Four of these guides, 40 a year, steer a telescope's mirror box as it is lowered into its rocker, then keep it in track as it tilts. Each is mounted on the inner face of a 22 mm plywood side, and may be let into it by up to 3 mm. The box's flat wall passes 4 mm from that face and should have about 1 mm of play. Two of the four also carry the free end of a bearing pin, 8 mm across, which ends 0.5 mm proud of the plywood. Take the pin's axis as datum, with up toward the altitude axis: the tube's rim passes 11 mm above it and must be missed by 2 mm. The bearing's face lies 4 mm behind the plywood's. The pin presses down with 44 N; the box can push sideways with 115 N. Expect dew and grit.

A painted box has to slide on this piece without grease, so I choose acetal, milled from sheet. At 6 mm thick and sunk 3 mm, it stands 3 mm proud, which leaves the 1 mm of play, and its back stays 1 mm off the bearing.

The plate is 64 x 46 mm with 13 mm corners. Its top edge is 8 mm above the pin's axis, 3 mm short of the rim. All round, a 15 degree ramp leads the box in. The ramp is 3.3 mm high, so it starts 0.3 mm below the plywood's surface and leaves no ledge to catch on.

An 8 mm notch takes the last 3.5 mm of the pin. The load is always downward, so the notch is closed there and open at the top; 44 N on 8 x 3.5 mm is only 1.6 N/mm². The plates over the sliding pads don't use the notch, but one shape serves all four.

Two countersunk 3.5 mm screws hold it, below the notch and inside the ramps.

The part in CadQuery (millimetres):

```python
"""Cheek."""

from math import radians, tan
import cadquery as cq

CLEAR = {3: 3.4, 3.5: 4, 4: 4.5, 5: 5.5, 6: 6.6}  # clearance holes
WOOD_SINK = 2
ROLLER_BORE = 8
ROLLER_D = 22
CHEEK_W = 64
CHEEK_H = 46
CHEEK_T = 6
CHEEK_SCREW = (14, -19)
CHEEK_CORNER, CHEEK_LEAD, CHEEK_RAMP = 13, 3.3, 15  # the ramp starts under the wood's face, and leaves no ledge; degrees
RIM_R = 275
STRIP_T = 2
RUN_R = RIM_R + STRIP_T

CRADLE_R, ROLLER_R = RUN_R + 2, RUN_R + ROLLER_D / 2
CHEEK_TOP = ROLLER_R - CRADLE_R - 1


def make_cheek():
    """Guides the mirror box in and sideways; on two of the four a bearing's pin rests in the notch, which is open on the unloaded side."""
    outline = cq.Sketch().rect(CHEEK_W, CHEEK_H).vertices().fillet(CHEEK_CORNER)
    return (
        cq.Workplane("XY", origin=(0, CHEEK_TOP - CHEEK_H / 2, 0))
        .placeSketch(outline)
        .extrude(CHEEK_T)
        .faces(">Z")
        .edges()
        .chamfer(CHEEK_LEAD, CHEEK_LEAD / tan(radians(CHEEK_RAMP)))
        .faces(">Z")
        .workplane(origin=(0, 0, 0))
        .center(0, CHEEK_TOP / 2)
        .slot2D(CHEEK_TOP + ROLLER_BORE, ROLLER_BORE, 90)
        .cutThruAll()
        .faces(">Z")
        .workplane(origin=(0, 0, 0))
        .pushPoints([(s * CHEEK_SCREW[0], CHEEK_SCREW[1]) for s in (-1, 1)])
        .cskHole(CLEAR[3.5], WOOD_SINK * 3.5, 90)
    )


result = make_cheek()
```
